Design the left end wall of a buffer tank, 400 a year, which stands between front and rear walls 225 mm apart inside and guides the sliding lid. The lid is 9.5 mm thick, its underside runs 74.5 mm above the floor plate, its left edge runs 6.85 mm inside the tank's outer left face with 0.5 mm of side play, and its front edge, when shut, lies 11.5 mm in front of the front wall's inner face; that front corner must be held down for the first 38 mm of rearward travel and be free by 50 mm, so that no finger gets in over the front wall, which ends 4.5 mm below the lid, before the circuit opens at 11.7 mm. An electrode's groove starts 14.5 mm in from the outer face; the wall bears half of a 100 N hand on the lid, and meets buffer at 4 to 50 °C and dilute bleach.

One plate has to hold buffer, carry the lid and keep its front corner down. Cast acrylic 12.7 mm thick does all three when it is routed to half its thickness above 74.5 mm. The step is a shelf 6.35 mm wide for the lid, and the 6.35 mm left standing guides the lid's edge with the 0.5 mm of play asked for. In 9.5 mm sheet the same shelf would leave only 3.15 mm of guide.  A 50 N share of the hand's load presses on 5.85 x 225 mm, or 0.04 MPa.

At the front the full thickness is kept as a lip, 27 mm long underneath. The lid's front edge leaves it after 11.5 + 27 = 38.5 mm. The lip starts 12 mm above the shelf, so the corner can rise 2.5 mm and the gap over the front wall grows to about 7 mm. The lip's rear end slants, to lead the lid under it.

The model, in build123d:

```python
"""Left wall, lying on its outer face (z = 0): y is the height above the floor plate, and -x points to the tank's front."""

from build123d import *

SHEET = 9.5
THICK = 12.7
WIDTH = 244
INSIDE = WIDTH - 2 * SHEET
END_H, END_R = 95, 3
REBATE_Z, REBATE_DEPTH, LID_GROOVE = 74.5, 6.35, 12
LIP_L, LIP_LEAD = 27, 7
LOW = (Align.CENTER, Align.MIN)


def lip_corners(front):
    """The lip over the lid's front corner; its slanted end leads the lid in."""
    x, under = front * INSIDE / 2, REBATE_Z + LID_GROOVE
    return [(x, under), (x - front * LIP_L, under), (x - front * (LIP_L + LIP_LEAD), END_H), (x, END_H)]


front = -1

with BuildPart() as wall:
    with BuildSketch() as outline:
        Rectangle(INSIDE, END_H, align=LOW)
        fillet(outline.vertices().group_by(Axis.Y)[-1], END_R)
    extrude(amount=THICK)
    with BuildSketch(Plane.XY.offset(THICK)):
        with Locations((0, REBATE_Z)):
            Rectangle(INSIDE, END_H - REBATE_Z, align=LOW)
        Polygon(*lip_corners(front), align=None, mode=Mode.SUBTRACT)
    extrude(amount=-REBATE_DEPTH, mode=Mode.SUBTRACT)

result = wall.part
```
